The front of a sputter source needs an earthed cover that leaves the eroding part of the target open and hides everything else from the plasma.

All sizes are about the source's axis.
- The cover closes a can, 127 mm outside and 117 mm inside, with four M3 threads on a 122 mm circle.
- Below it lies the live target, 100 mm across, held by a clamp ring with a 94 mm opening. The ring's top is 1.5 mm under the cover.
- Erosion happens inside the ring magnet, which is 80 mm across outside and 66 mm inside.
- A shutter passes 17 mm above the can's rim.
- Titanium builds up on the cover, so it comes off for cleaning at target changes.
- Vacuum, hot from the plasma; 24 a year.

The opening is the size that matters. It must be wider than the erosion track inside the ring magnet, and narrower than the clamp ring's 94 mm, or the ring would be sputtered too. At 82 mm it clears the magnet's outside by 1 mm all round and overlaps the clamp ring's opening by 6 mm.

The outside matches the can at 127 mm. The cover is a flat 3 mm disc, which leaves 14 mm to the shutter. Being flat, it keeps the 1.5 mm gap over the live ring even, and it has no corners where film would be hard to remove.

Four 3.4 mm holes take the M3 screws. On a 122 mm circle they leave only 0.8 mm of metal at the rim. That is thin, but the screws carry just the cover's own weight. I have them drilled in a jig after the outline is laser-cut.

I choose 304 because it stands the heat and repeated cleaning.

CAD program (build123d, mm):

```python
"""Small shield cap."""

import math
from dataclasses import dataclass
from build123d import *

CLEARANCE = {3: 3.4, 4: 4.5, 5: 5.5, 6: 6.6, 8: 9, 10: 11}
TRAY_Z = 900  # height above the floor


@dataclass(frozen=True)
class Source:
    """One size of magnetron. Heights along the head count from the tilt pin."""

    name: str
    circle: float  # radius on which the stem stands
    pin_z: float
    tilt: float
    stem: float
    stem_length: float
    bellows: float
    flex: float  # half the length of the bellows
    folds: int
    collar: float
    flat: float  # axis to the collar's flat
    clamp_y: float
    base: float
    top: float
    can: float
    can_bore: float
    aperture: float
    arm: float  # axis to the shutter shaft
    disc: float
    disc_h: float
    swing: float
    block_w: float
    block_end: float
    tray_hole: float
    drive: float  # stem to the shutter drive
    cable: float  # the shutter's flexible shaft
    well: float
    target: float
    bolt_circle: float
    bolts: int
    bolt: int
    cavity: float
    ring_magnet: tuple
    centre_magnet: float
    channel: tuple  # radii of the three laps of the water groove
    port: float
    port_circle: float
    port_bolts: int
    port_seal: float
    hub: float
    hub_h: float
    service: float  # height of the service cap


SMALL = Source("Small", circle=208, pin_z=TRAY_Z + 96, tilt=28, stem=25.4, stem_length=252, bellows=37, flex=31, folds=11,
               collar=46, flat=19.5, clamp_y=17.5, base=49, top=150, can=127, can_bore=117, aperture=82, arm=73, disc=130,
               disc_h=167, swing=110, block_w=19, block_end=82, tray_hole=76, drive=76, cable=3, well=50, target=100, bolt_circle=106,
               bolts=6, bolt=3, cavity=86, ring_magnet=(80, 66), centre_magnet=20, channel=(18, 27, 36), port=90, port_circle=74,
               port_bolts=4, port_seal=58, hub=56, hub_h=69, service=53)
CAP_T = 3
Z = Vector(0, 0, 1)
RISING, SINKING = (Align.CENTER, Align.CENTER, Align.MIN), (Align.CENTER, Align.CENTER, Align.MAX)


def at(x=0, y=0, z=0, way=Z):
    """A place whose own z points along way: out of the metal, for a hole."""
    return Plane((x, y, z), z_dir=way).location


def polar(r, degrees):
    return r * math.cos(math.radians(degrees)), r * math.sin(math.radians(degrees))


def circle(d, count, z=0, start=0, way=Z, centre=(0, 0)):
    return [Pos(*centre) * at(*polar(d / 2, start + 360 * k / count), z, way) for k in range(count)]


def boss(places, d, height):
    with Locations(*places):
        Cylinder(d / 2, height, align=RISING)


def drill(places, d, depth):
    with Locations(*places):
        Cylinder(d / 2, depth, align=SINKING, mode=Mode.SUBTRACT)


def cap_screws(s, z):
    return circle((s.can + s.can_bore) / 2, 4, z)


s = SMALL

with BuildPart() as piece:
    boss([at()], s.can, CAP_T)
    drill([at(z=CAP_T)], s.aperture, CAP_T)
    drill(cap_screws(s, CAP_T), CLEARANCE[3], CAP_T)

result = piece.part
```
